This gear swivels a drive wheel under a vehicle and also limits its travel. Datum: steering axis, angles counter-clockwise from the gearbox end of the wheel's axle, seen from above with the wheel straight ahead (steering angles, marked ±, count from straight ahead), heights from the gearbox lid's top face.

- Meshes with a 24-tooth pinion, module 2, 20°, at 164 mm centres, teeth 1 to 21 mm high. Peak steering torque 440 Nm.
- Lies between the lid and the bearing's inner ring; each has a spigot Ø131.85 x 3. Eight M8 screws pass at radius 76, from 60° to 340° every 40°; a Ø8 dowel at 320°.
- A fixed Ø12 pin at radius 118, 93°, tip 11 mm high, must stop it at ±115°.
- Two sensors at radius 118, 8° each side of the pin, faces 19 mm high, must see an edge at ±110°.
- Passages: Ø8 tube at radius 82, 17°; Ø8 setting pin at radius 118, 168°; Ø10 screw head at radius 129, 217°.
- A fixed ring starts 21 mm up.
- 400 a year.

164 mm centres and 24 teeth of module 2 leave 140 teeth, Ø284 over the tips. Peak force is 440 / 0.140 = 3.1 kN. Over the 17 mm of shared width, with a form factor of 0.45, the roots see about 205 MPa. C45 bears that, and its flanks can be induction-hardened.

The blank is laser cut from plate, turned to a Ø132 bore for both spigots, and hobbed. At 18 mm thick it stays 3 mm under the fixed ring.

One arc slot does two jobs. It is 13 mm wide and 8 mm deep, so the pin runs 1 mm over its floor and meets the ends at ±115°. The same ends pass the sensors at ±110°. It leaves 10 mm of steel beneath and 13 mm to the tooth roots.

The Ø11 hole for the screw head is the tightest spot, 3 mm from the roots.

CAD program (CadQuery, mm):

```python
"""Ring gear."""

from math import acos, cos, degrees, pi, radians, sin, tan
import cadquery as cq

CLEAR = {3: 3.4, 4: 4.5, 5: 5.5, 6: 6.6, 8: 9, 10: 11, 12: 13}
STEER_RANGE = 115
TRACK_R = 118  # stop pin, limit sensors and setting pin share this circle
STOP_ANGLE = 93
STOP_PIN_D = 12
ZERO_ANGLE, DOWEL_D = 168, 8
STACK_R, STACK_ANGLES, STACK_DOWEL_ANGLE = 76, [60 + 40 * k for k in range(8)], 320
STACK_PILOT_D = 132
MODULE, RING_TEETH, PINION_TEETH = 2, 140, 24
BACKLASH = 0.2
PITCH_R = MODULE * RING_TEETH / 2
STEER_CENTRES = MODULE * (RING_TEETH + PINION_TEETH) / 2
RING_GEAR_T = 18
SLOT_W, SLOT_DEPTH = 13, 8  # stop slot
SLOT_HALF = STEER_RANGE - degrees((SLOT_W - STOP_PIN_D) / 2 / TRACK_R)
DRIVE_ANGLE = -43
REDUCER_PCD = 70
ACCESS_R = STEER_CENTRES - REDUCER_PCD / 2
ACCESS_STEER, ACCESS_D = 100, 11
BREATHER_R = 82
BREATHER_ANGLE = 17


def polar(r, angle):
    return (r * cos(radians(angle)), r * sin(radians(angle)))


def circle_of(r, angles):
    return [polar(r, a) for a in angles]


def half_tooth(r):
    """Half the angle that a tooth takes up at radius r."""
    normal = radians(20)
    there = acos(min(PITCH_R * cos(normal) / r, 1))
    thickness = pi / 2 / RING_TEETH - BACKLASH / 2 / PITCH_R
    return degrees(thickness + tan(normal) - normal - tan(there) + there)


def gear_outline():
    """Involute teeth, the first on the x axis."""
    tip, root, step = PITCH_R + MODULE, PITCH_R - 1.25 * MODULE, 360 / RING_TEETH
    middle = (root + tip) / 2
    foot, waist, crest = half_tooth(root), half_tooth(middle), half_tooth(tip)
    outline = cq.Workplane("XY").moveTo(*polar(root, -foot))
    for k in range(RING_TEETH):
        a = k * step
        outline = (
            outline.threePointArc(polar(middle, a - waist), polar(tip, a - crest))
            .threePointArc(polar(tip, a), polar(tip, a + crest))
            .threePointArc(polar(middle, a + waist), polar(root, a + foot))
            .threePointArc(polar(root, a + step / 2), polar(root, a + step - foot))
        )
    return outline.close()


BREATHER_SPOT = polar(BREATHER_R, BREATHER_ANGLE)

bore = (
    cq.Workplane("XZ")
    .polyline([
        (0, 0),
        (STACK_PILOT_D / 2 + 0.5, 0),
        (STACK_PILOT_D / 2, 0.5),
        (STACK_PILOT_D / 2, RING_GEAR_T - 0.5),
        (STACK_PILOT_D / 2 + 0.5, RING_GEAR_T),
        (0, RING_GEAR_T),
    ])
    .close()
    .revolve(360, (0, 0, 0), (0, 1, 0))
)

slot_start, slot_end = STOP_ANGLE - SLOT_HALF, STOP_ANGLE + SLOT_HALF
slot_in, slot_out = TRACK_R - SLOT_W / 2, TRACK_R + SLOT_W / 2
start_cap = cq.Vector(*polar(TRACK_R, slot_start)) + cq.Vector(*polar(SLOT_W / 2, slot_start - 90))
end_cap = cq.Vector(*polar(TRACK_R, slot_end)) + cq.Vector(*polar(SLOT_W / 2, slot_end + 90))

result = (
    gear_outline()
    .extrude(RING_GEAR_T)
    .cut(bore)
    .faces(">Z")
    .workplane(origin=(0, 0, 0))
    # stop slot
    .moveTo(*polar(slot_out, slot_start))
    .threePointArc(polar(slot_out, STOP_ANGLE), polar(slot_out, slot_end))
    .threePointArc((end_cap.x, end_cap.y), polar(slot_in, slot_end))
    .threePointArc(polar(slot_in, STOP_ANGLE), polar(slot_in, slot_start))
    .threePointArc((start_cap.x, start_cap.y), polar(slot_out, slot_start))
    .close()
    .cutBlind(-SLOT_DEPTH)
    .pushPoints(circle_of(STACK_R, STACK_ANGLES) + [BREATHER_SPOT])
    .hole(CLEAR[8])
    .pushPoints([polar(ACCESS_R, DRIVE_ANGLE - ACCESS_STEER)])
    .hole(ACCESS_D)
    .pushPoints([polar(STACK_R, STACK_DOWEL_ANGLE), polar(TRACK_R, ZERO_ANGLE)])
    .hole(DOWEL_D)
)
```
